This is the top plate of a cordless kettle's base: the jug stands on it, and it closes the mains compartment. Take heights from the table and radii from the base's axis.

Below is a tub with a flange 131 mm across, from 11.5 to 13.5 mm high. Three 2.9 × 9.5 mm screws come up through it at radius 50 mm (30°, 150°, 270°). Their heads seat at 4.2 mm, and the tub's seats end at 6.2 mm. A connector block, 32 mm square, has its top at 13.5 mm and must be held down. Its round post, 23.4 mm across, rises through the plate to 34 mm.

The jug stands on a ring of 112 to 115 mm diameter at 15.5 mm. The rest of its underside is at 17 mm, with a 45° funnel that is 43 mm wide there and narrows upward.

A full jug weighs 19 N; allow 60 N when it is banged down. Spilled water must not run in beside the post. We need 100,000 a year.

Water beside the post is the main risk, so the plate rises round it in a 45° cone, 5 mm high, from 42 to 32 mm across. The cone stays 2 mm below the jug's funnel, measured vertically. The hole leaves 0.2 mm round the post.

Inside the cone a thin collar reaches down to the connector block. It holds the block down and keeps most of the water that enters the gap away from the compartment.

The piece is a flame-retardant PP moulding with a 2 mm plate. Its rim, 136 mm outside, drops over the tub's flange to 11.5 mm, so drips fall outside the joint.

Three bosses, 6 mm at the root with 1° of taper, end on the tub's seats at 6.2 mm. The screws reach 13.7 mm; the 2.3 mm pilot holes stop at 14.2 mm and leave 1.3 mm of closed surface above.

CAD program (CadQuery, mm):

```python
"""Base top."""

from math import radians, tan
import cadquery as cq

wall = 2
pilot = 2.3
boss_d = 6
step_z = 11.5
base_r = 68
base_h = 15.5
ceiling_z = base_h - wall
base_screw_r = 50
base_seat_z = 4.2
post_d = 23.4
mound_r = 21
mound_h = 5


def outline(*points):
    """A flat face through corners (u, v) or (u, v, radius)."""
    corners = [p[:2] for p in points]
    face = cq.Sketch().polygon(corners + corners[:1])
    for u, v, radius in (p for p in points if len(p) > 2):
        face = face.vertices(cq.selectors.NearestToPointSelector((u, v, 0))).fillet(radius).reset()
    return face


bore, crown, crown_r = post_d / 2 + 0.2, base_h + mound_h, mound_r - mound_h
profile = outline(
    (bore, crown), (crown_r, crown, 2), (mound_r, base_h, 2), (base_r - 0.2, base_h, 1),
    (base_r, step_z), (base_r - wall, step_z), (base_r - wall - 0.1, ceiling_z, 0.5),
    (mound_r - 0.8, ceiling_z), (crown_r - 0.8, crown - wall), (bore + 1.4, crown - wall),
    (bore + 1.3, ceiling_z), (bore + 0.1, ceiling_z),
)

# the cone round the post sheds water
top = cq.Workplane("YZ").placeSketch(profile).revolve(360, (0, 0, 0), (0, 1, 0))

# screw bosses
boss_h = ceiling_z - base_seat_z - wall
boss = cq.Solid.makeCone(
    boss_d / 2, boss_d / 2 - boss_h * tan(radians(1)), boss_h, dir=cq.Vector(0, 0, -1)
)
bosses = (
    cq.Workplane("XY")
    .workplane(offset=ceiling_z)
    .polarArray(base_screw_r, 30, 360, 3)
    .eachpoint(lambda loc: boss.moved(loc))
)
pilots = (
    cq.Workplane("XY")
    .workplane(offset=base_seat_z)
    .polarArray(base_screw_r, 30, 360, 3)
    .circle(pilot / 2)
    .extrude(ceiling_z + 0.7 - base_seat_z)
)

result = top.union(bosses).cut(pilots)
```
